This wall closes the outer side of a pump converter's case, 276 mm wide and 272 mm high, and lets in about 6 l/s of room air to cool the electronics. With the middle of the lower edge as datum, seen from outside, M3 threads wait behind it at (±130.6, 264.6), (-130.6, 7.4) and (80, 35), the three in the corners being in bare aluminium rails that are joined to the mains earth, and a drive board of 200 x 90 mm stands upright across the case, facing the wall, centred at (-34, 73). The warm air leaves another wall between 165 and 235 mm up; mains parts inside must stay out of a finger's reach, the wall bears only its own weight, and 400 cases are built a year.

Air should enter low and pass the drive board before it rises to the outlet. Fourteen upright slots, 70 x 4 mm, are therefore centred at (-40, 70), almost opposite the board's middle. Together they open about 3,900 mm², so 6 l/s enters at 1.5 m/s. A width of 4 mm keeps fingers out, and the slots' 9 mm pitch leaves 5 mm webs.

The panel is one flat piece of 5052-H32, laser-cut and powder-coated. It covers the full 276 x 272 mm, so it hides the edges of the sheets that end behind it, and its four screws free it for service. Powder all over would leave it without a sure path to earth, and a mains wire that came loose inside could make it live. The three corner countersinks are therefore masked before coating, so that the screws' heads sit on bare metal and join the panel to the earthed rails.

The screws are countersunk 1.66 mm deep. In 2.66 mm sheet that leaves 1 mm of straight hole under each head. The three corner screws are 7.4 mm from the edges, which leaves 4 mm of metal beside the countersink.

The model, in OpenSCAD:

```openscad
// Side panel.

$fn = 96;

SCREW = 3;
CLEAR = 3.4;
CASE_Y = 138;
CASE_H = 272;
PANEL_T = 2.66;
INNER_Y = CASE_Y - PANEL_T;
INNER_TOP = CASE_H - PANEL_T;
BAR = 9.525;
RAIL_Y = INNER_Y - BAR / 2;
RAIL_Z = INNER_TOP - BAR / 2;
CLEAT_Y = -80;
CLEAT_Z = 35;
RAIL_ENDS = [[-RAIL_Y, RAIL_Z], [RAIL_Y, RAIL_Z], [RAIL_Y, CASE_H - RAIL_Z]];  // mask these countersinks before coating: their screws earth the panel
SIDE_POINTS = [for (p = concat(RAIL_ENDS, [[CLEAT_Y, CLEAT_Z]])) [-p[0], p[1]]];
eps = 0.01;

// A 90 degree countersunk screw hole, down from z = 0.
module sunk_hole(d, clear, depth) {
    sink_r = 1.12 * d;
    translate([0, 0, -depth - eps])
        cylinder(d = clear, h = depth + 2 * eps);
    translate([0, 0, -sink_r])
        cylinder(r1 = 0, r2 = sink_r + eps, h = sink_r + eps);
}

// A flat panel with its outer face on z = 0.
module panel(x0, x1, y0, y1, screws, t = PANEL_T) {
    difference() {
        translate([x0, y0, -t])
            cube([x1 - x0, y1 - y0, t]);
        for (p = screws)
            translate(p)
                sunk_hole(SCREW, CLEAR, t);
    }
}

// A slot along y, centred on the origin.
module slot(length, width) {
    hull()
        for (y = [-1, 1] * (length - width) / 2)
            translate([0, y])
                circle(d = width);
}

difference() {
    panel(-CASE_Y, CASE_Y, 0, CASE_H, SIDE_POINTS);
    translate([-40, 70, -PANEL_T - eps])
        linear_extrude(PANEL_T + 2 * eps)
            for (i = [0:13])  // cool air enters here
                translate([(i - 6.5) * 9, 0])
                    slot(70, 4);
}
```
